- Under a turret's azimuth encoder, loose leads lie close to turning parts. This piece keeps them apart and stops the slip ring's fixed half from turning.
- Datum: the underside of the encoder's fixed case, 103.96 across and 12 high. Three M3 screws hold the case from below, on a 94 circle at 50, 170 and 290 degrees.
- Turning: a 60 mm hub that ends 1 mm above the datum, and a 43 mm flange down to 2 below it, with screw heads inside 42.2 mm down to 3.7 below.
- Fixed: the slip ring's 22 mm body, on the axis, going down. Its 4 mm pin points to 0 degrees, 7 below the datum, and reaches radius 19.
- The encoder's 3 mm lead comes down at radius 41, 11 degrees.
- Out to radius 25, leads lie from 10 below the datum; farther out they pass close under the encoder.
- Indoors of a sealed base; 10 turns a minute; 12 a year.

The turning flange hangs below the encoder, so a flat disc won't do. I turn a disc with a cup in its middle from 6061-T6 bar; at twelve a year a pressing tool would never pay.

The disc is 2 mm thick and shares the encoder's three screws. A 3 mm high rim slips round the case and centres it. The cup is 46 mm inside, 1.5 clear of the turning flange all round, and its floor lies 1.8 below the screw heads. The whole ends 8.5 below the datum, above the leads.

The floor is 3 mm thick and centred on the pin's height. A milled slot, 4.4 wide and open to the 24 mm eye, takes the pin with 0.2 of play each side, enough for run-out to pass without bending it. The encoder's lead leaves through a 10 mm hole outside the cup.

The part in FreeCAD (millimetres):

```python
"""Guard. Keeps the leads off all that turns, and takes the slip ring's torque pin in the slot of its floor.
The underside of the encoder's case, the datum, is at z = 45; z points up, and 0 degrees is +x."""

import math
import FreeCAD as App
import Part
from FreeCAD import Vector

CLEAR = {2: 2.4, 2.5: 2.9, 3: 3.4, 4: 4.5, 5: 5.5, 6: 6.6, 8: 9}
LEAD_IN = 0.5


def polar(r, degrees):
    return r * math.cos(math.radians(degrees)), r * math.sin(math.radians(degrees))


def bolt_circle(count, d, start=0):
    return [polar(d / 2, start + 360 * k / count) for k in range(count)]


LOWER_PHASE = 11
SERVICE_ANGLES = [LOWER_PHASE + a for a in (0, 180)]
PAIR_LOW = 68
SEAT_LOW = PAIR_LOW - 5
AZ_ENCODER_D = 104
AZ_ENCODER_TOP = SEAT_LOW - 6
AZ_ENCODER_H = 12
AZ_ENCODER_SCREWS = bolt_circle(3, 94, 50)
SLIP_RING_PIN = 38
GUARD_TOP, GUARD_WALL, GUARD_CUP_D, GUARD_FLOOR, GUARD_EYE = AZ_ENCODER_TOP - AZ_ENCODER_H, 2, 50, 3, 24
GUARD_SLOT, GUARD_LEAD, GUARD_LEAD_D = (4.4, 22), (0, -41), 10  # width and reach of the slot for the torque pin; the hole for the encoder's lead
HATCH_TURN = SERVICE_ANGLES[0] + 90  # brings the hole for the encoder's lead from -90 to 11 degrees


def up(points, z):
    return [Vector(x, y, z) for x, y in points]


def drill(shape, places, d, depth):
    return shape.cut([Part.makeCylinder(d / 2, depth, place - Vector(0, 0, depth)) for place in places])


def outline(profile):
    """Corners of a turned section given as (diameter, z); outside square corners get the lead-in."""
    points = [Vector(d / 2, 0, z) for d, z in profile]
    turning = sum(a.cross(b).y for a, b in zip(points, points[1:] + points[:1]))
    corners = []
    for k, here in enumerate(points):
        before, after = (points[k - 1] - here).normalize(), (points[(k + 1) % len(points)] - here).normalize()
        square = here.x > 0 and abs(before.dot(after)) < 1e-6 and after.cross(before).y * turning > 0
        corners += [here + before * LEAD_IN, here + after * LEAD_IN] if square else [here]
    return corners


def turn(profile):
    corners = outline(profile)
    face = Part.Face(Part.makePolygon(corners + corners[:1]))
    return face.revolve(Vector(0, 0, 0), Vector(0, 0, 1), 360)


ON_HATCH = App.Rotation(Vector(0, 0, 1), HATCH_TURN)
GUARD_LOW, GUARD_PILOT = SLIP_RING_PIN - GUARD_FLOOR / 2, AZ_ENCODER_D + 0.2
GUARD = [(GUARD_EYE, GUARD_LOW), (GUARD_CUP_D, GUARD_LOW), (GUARD_CUP_D, GUARD_TOP - GUARD_WALL), (AZ_ENCODER_D + 2 * GUARD_WALL, GUARD_TOP - GUARD_WALL), (AZ_ENCODER_D + 2 * GUARD_WALL, GUARD_TOP + 3),
         (GUARD_PILOT, GUARD_TOP + 3), (GUARD_PILOT, GUARD_TOP), (GUARD_CUP_D - 2 * GUARD_WALL, GUARD_TOP), (GUARD_CUP_D - 2 * GUARD_WALL, GUARD_LOW + GUARD_FLOOR), (GUARD_EYE, GUARD_LOW + GUARD_FLOOR)]

guard = turn(GUARD)

# the slot starts inside the eye, so only its outer end is round
r, reach = GUARD_SLOT[0] / 2, GUARD_SLOT[1]
a, b, tip, c, d = up([(0, -r), (reach - r, -r), (reach, 0), (reach - r, r), (0, r)], GUARD_LOW)
slot = Part.Wire([
    Part.LineSegment(a, b).toShape(),
    Part.Arc(b, tip, c).toShape(),
    Part.LineSegment(c, d).toShape(),
    Part.LineSegment(d, a).toShape(),
])
guard = guard.cut(Part.Face(slot).extrude(Vector(0, 0, GUARD_FLOOR)))

guard = drill(guard, up(AZ_ENCODER_SCREWS, GUARD_TOP), CLEAR[3], GUARD_WALL)
guard = drill(guard, [ON_HATCH.multVec(p) for p in up([GUARD_LEAD], GUARD_TOP)], GUARD_LEAD_D, GUARD_WALL)

result = guard.removeSplitter()
Part.show(result)
```
